A drone's arm folds sideways by 110° at a joint, and this piece is the joint's fixed half. The datum is the butt face, square to the arm's axis. The 30 mm arm tube ends 14 mm behind it, with 4 mm rivets top and bottom at 31 mm. An upright pin, 4 x 18 mm, lies in the plane of the face, 13 mm to one side; on it turns the moving half's 7 mm tongue, with disc springs that fill 0.85 mm beside it. A locking sleeve screws on from the front with M38 x 1.5, 7.5 to 15.5 mm behind the face, and its 38.3 mm mouth needs a seal against dirt at 18 mm. When the sleeve is tight, its thumb screw must stand opposite the pin. A cable plug of 16 x 8 mm must pass through. Locked, the joint carries 31 N m of bending outdoors; 1,800 a year.

Most of this piece is round, so it is turned from 6061-T6 and only the hinge end is milled. Hard anodising guards the thread, which is worked by hand at every fold.

The 18 mm bore just passes the plug, whose diagonal is 17.9 mm. Its mouth is chamfered over 220°, away from the pin, where the leads bend. Behind it a 30.1 mm socket, 30 mm deep, takes the tube for bonding and riveting.

The face is cut back flat except for a knuckle of 5 mm radius round the pin. A 7.85 mm slot takes tongue and springs, and its floor, 7.1 mm behind the face, stops the folded arm at 110°. The pin's hole is reamed to 3.98 mm for a press fit.

The thread runs from 9 to 16.5 mm. Its start must be timed to the pin's hole, so that the tight sleeve's thumb screw comes opposite the pin. A groove of 36 mm diameter behind it holds an O-ring of 1.5 mm cord, which the sleeve's mouth squeezes by about a quarter.

The part in build123d (millimetres):

```python
"""Hinge fork. The butt face is z = 0, with the moving half toward +z; +x points down, so the upright pin lies along x."""

from math import cos, radians, sin, tan
from build123d import *

TUBE_STOP = 14
FOLD_ANGLE = 110  # the motor housing then lies beside the next arm, which bars more
HINGE_D = 36
HINGE_BORE = 18
SOCKET_D = 33
SOCKET_BORE = 30.1
FORK_L = 44
PIN_L = 18
PIN_Y = 13
KNUCKLE_R = 5
SLOT_W = 7.85
PIN_SEAT = 3.98
MOUTH_BREAK, MOUTH_CONE, MOUTH_ARC = 1, 2.5, 220  # the bore's edge is chamfered where the leads leave it
SLOT_DEPTH = KNUCKLE_R * tan(radians(FOLD_ANGLE / 2))
FORK_RIVET = -31
RIVET_HOLE = 4.1
PIN_SPOT = 5
LOCK_D = 38
LOCK_THREAD = (-9, -16.5)
LOCK_RELIEF = 3
LOCK_SHOULDER = LOCK_THREAD[1] - LOCK_RELIEF
SLEEVE_D = 42
SLEEVE_ENDS = (-21, 13)
FORK = [(HINGE_BORE / 2, KNUCKLE_R), (HINGE_D / 2, KNUCKLE_R), (HINGE_D / 2, LOCK_THREAD[0] + 1), (LOCK_D / 2, LOCK_THREAD[0]), (LOCK_D / 2, LOCK_THREAD[1]),
        (HINGE_D / 2, LOCK_THREAD[1]), (HINGE_D / 2, LOCK_SHOULDER), (LOCK_D / 2, LOCK_SHOULDER), (LOCK_D / 2, SLEEVE_ENDS[0]), (SOCKET_D / 2, SLEEVE_ENDS[0] - 2),
        (SOCKET_D / 2, 0.4 - FORK_L), (SOCKET_D / 2 - 0.4, -FORK_L), (SOCKET_BORE / 2 + 0.4, -FORK_L), (SOCKET_BORE / 2, 0.4 - FORK_L),
        (SOCKET_BORE / 2, -TUBE_STOP), (HINGE_BORE / 2 + 1, -TUBE_STOP), (HINGE_BORE / 2, 1 - TUBE_STOP)]
UP = (Align.CENTER, Align.CENTER, Align.MIN)
TO_X = Rot(0, 90, 0)


def polar(r, angle):
    return r * cos(radians(angle)), r * sin(radians(angle))


def turned(outline):
    with BuildPart() as p:
        with BuildSketch(Plane.XZ):
            Polygon(*outline, align=None)
        revolve(axis=Axis.Z)
    return p.part


def hinge_half(outline, side, pin_hole, rivet_z):
    """A turned half whose end is cut back to the butt face, all but the knuckle."""
    with BuildPart() as p:
        add(turned(outline))
        with BuildSketch(Plane.YZ):
            with Locations((0, side * KNUCKLE_R)):
                Rectangle(SLEEVE_D, 2 * KNUCKLE_R)
            with Locations((PIN_Y, 0)):
                Circle(KNUCKLE_R - 0.02, mode=Mode.SUBTRACT)
                Circle(pin_hole / 2)
            with Locations((0, rivet_z)):
                Circle(RIVET_HOLE / 2)
        extrude(amount=SLEEVE_D / 2, both=True, mode=Mode.SUBTRACT)
        r, start, deep = HINGE_BORE / 2 + MOUTH_BREAK - MOUTH_CONE, 270 - MOUTH_ARC / 2, -side * MOUTH_CONE
        with BuildSketch(Plane.XZ.rotated((0, 0, start))):
            Polygon((r, 0), (r, deep), (r + MOUTH_CONE, 0), align=None)
        revolve(axis=Axis.Z, revolution_arc=MOUTH_ARC, mode=Mode.SUBTRACT)
        run_out = turned([(0, 0), (0, deep), (MOUTH_CONE, 0)])
        with Locations(polar(r, start), polar(r, start + MOUTH_ARC)):
            add(run_out, mode=Mode.SUBTRACT)
    return p.part


with BuildPart() as p:
    add(hinge_half(FORK, 1, PIN_SEAT, FORK_RIVET))
    with Locations((0, PIN_Y, -SLOT_DEPTH)):  # the slot's floor stops the folded arm
        Box(SLOT_W, 2 * PIN_Y, HINGE_D, align=UP, mode=Mode.SUBTRACT)
    with Locations(Pos(PIN_L / 2, PIN_Y, 0) * TO_X):
        Cylinder(PIN_SPOT / 2, PIN_L, align=UP, mode=Mode.SUBTRACT)

result = p.part
```
